Motor leads enter a drone's folding arm through a hollow hinge, inside a corrugated plastic conduit of 18 mm outer diameter, which is slit along its whole length. Where the conduit passes, the hinge's bore steps from 36 to 40 mm, with the shoulder facing the arm. Spray must not get past the conduit into the chassis, and the conduit's inner end must stay put while the arm folds, since it pushes the leads back up the arm as it opens. The conduit may already have its leads and plugs in it when the closure is fitted, by hand, from the arm's side. Fertiliser and washing water reach this place. The product has four, which makes 1600 a year.

A closure that goes on after the plugs has to open sideways. This is a flat ring of EPDM, 5 mm thick, with a 1 mm slit through one side. EPDM stands up to water and fertiliser.

The ring is 42 mm across for a 40 mm bore. Pushed in, its rim must shorten by about 6 mm, which shuts the slit. The 17 mm hole presses into the conduit's grooves, so the ring grips the conduit lengthwise as well as sealing round it. The shoulder stops the ring at the right depth.

The ring seals only the outside of the conduit. Spray that gets in at the conduit's own slit would run along the leads, past the ring and into the chassis. So the conduit is packed inside with butyl sealing putty, for 20 mm where the ring will sit; the middle of this length is 55 mm from the conduit's inner end. Putty pressed in through the slit could leave gaps behind the leads, so it is kneaded round each lead before the leads are pressed into the conduit. This is done on the bench, before the leads go into the frame, and a paint mark on the conduit shows where the ring goes. The leads' designer is asked to leave off their braided sleeves for 30 mm there, 5 mm beyond the putty at either end, or water would creep along them under the putty; the conduit guards the leads there.

The shape is the same right through, so it is cut from sheet by water jet, and needs no mould. A steel-rule die won't do: at the slit its blades would stand only 1 mm apart, and the sliver of 5 mm rubber would jam between them.

CAD program (OpenSCAD, mm):

```openscad
// Cable seal. It opens at its slit to go round the conduit, presses into its grooves, and is squeezed shut by the bore. Putty seals the conduit's inside.

$fn = 96;

BARREL_BORE = 40;
SEAL_T = 5;
SEAL_GRIP = 1;
SEAL_SLIT = 1;
CONDUIT_D = 18;

module seal() {
    linear_extrude(SEAL_T)
        difference() {
            circle(BARREL_BORE / 2 + SEAL_GRIP);
            circle((CONDUIT_D - SEAL_GRIP) / 2);
            translate([0, -SEAL_SLIT / 2])
                square([BARREL_BORE, SEAL_SLIT]);
        }
}

seal();
```
